- One of a pair that links a syringe's plunger to the axle it drives, in a toy horse.
- Datum: the centre of the 2 mm axle, on which the plate swings.
- The plunger ends in a disc 15 mm across and 1.5 mm thick, its middle 15.3 mm from the axle and square to the line of push.
- From the disc a rib, 1.2 mm thick, runs on along that line, away from the axle. Beside the plate it stands out 3.75 mm from the line, toward the plate.
- The plate stands parallel to the line of push, its near face 1.95 mm to the side of it. It is fitted sideways over disc and rib.
- It must stay on the plunger by itself until the axle is in.
- Load: 3.2 N, push and pull.
- The barrel's flange comes within 28.5 mm of the axle; the floor is 15 mm below it.
- 40,000 a year.

Disc and rib together make a T, so a T-slot in a flat plate holds the plunger both ways. Laser-cut 2.5 mm plywood does it without a clamp.

The cross slot is 1.7 × 15 mm. Its 0.2 mm of play is deliberate: a press fit there would load the 2.5 mm webs at its ends. On the pull each web carries 1.6 N.

The stem of the T is 1.5 mm wide, clear of the 1.2 mm rib, and narrows to 1.1 mm over the last 1.5 mm. These two nibs grip the rib at the open end, where the jaws can spring, and hold the plate until the axle is in.

The plate ends 22.5 mm from the axle, 6 mm short of the flange at its closest. It is 20 mm wide, with a round back end that clears the floor, and swings on a 2.2 mm hole.

The model, in build123d:

```python
"""Eye plate. Turns on the rear axle; its T-slot takes the thumb disc and one rib of the actuator's plunger."""

from math import dist
from build123d import *

T = 2.5  # basswood model plywood
TIGHT = 0.1  # interference of the plunger's rib between the nibs
CORNER_R = 1.5
RUNNING = 0.3  # play of the rib in the stem of the T
RUNNING_HOLE = 2.2  # turns freely on the 2 mm axle
WHEEL_D = 30
REAR_AXLE = (-86.5, WHEEL_D / 2)
TRUNNION = (0.5, 86)
ACTUATOR = dict(ticks=5, bore=12.4, d=13.8, length=60, wings=26, flange=16, thumb=15, neck=7.5, closed=14, piston=7, offset=0, fill=22.5)
THUMB_T = 1.5
RIB_T = 1.2
FLANGE_BACK = ACTUATOR["length"] + T / 2  # from the trunnion to the actuator's flange, with the barrel's end seated on the trunnion ring
NIB_W = 1.5
EYE_W, EYE_FRONT, EYE_BACK = 20, 22.5, 7.5  # width; from the axle to each end
THUMB_PLAY = 0.2  # of the thumb disc in its slot
ACTUATOR_L = dist(REAR_AXLE, TRUNNION)
THUMB_X = ACTUATOR_L - FLANGE_BACK - ACTUATOR["closed"] - ACTUATOR["fill"] + THUMB_T / 2  # from the rear axle to the thumb disc

with BuildPart() as eye:
    with BuildSketch() as outline:
        with Locations((EYE_W / 2 - EYE_BACK, 0)):
            Circle(EYE_W / 2)
            Rectangle(EYE_FRONT + EYE_BACK - EYE_W / 2, EYE_W, align=(Align.MIN, Align.CENTER))
        fillet(outline.vertices().group_by(Axis.X)[-1], CORNER_R)
        Circle(RUNNING_HOLE / 2, mode=Mode.SUBTRACT)
        with Locations((THUMB_X, 0)):
            Rectangle(THUMB_T + THUMB_PLAY, ACTUATOR["thumb"], mode=Mode.SUBTRACT)
            Rectangle(EYE_FRONT - THUMB_X - NIB_W, RIB_T + RUNNING, align=(Align.MIN, Align.CENTER), mode=Mode.SUBTRACT)
            Rectangle(EYE_FRONT, RIB_T - TIGHT, align=(Align.MIN, Align.CENTER), mode=Mode.SUBTRACT)  # two nibs at the mouth grip the rib, where the jaws can spring
    extrude(amount=T)

result = eye.part
```
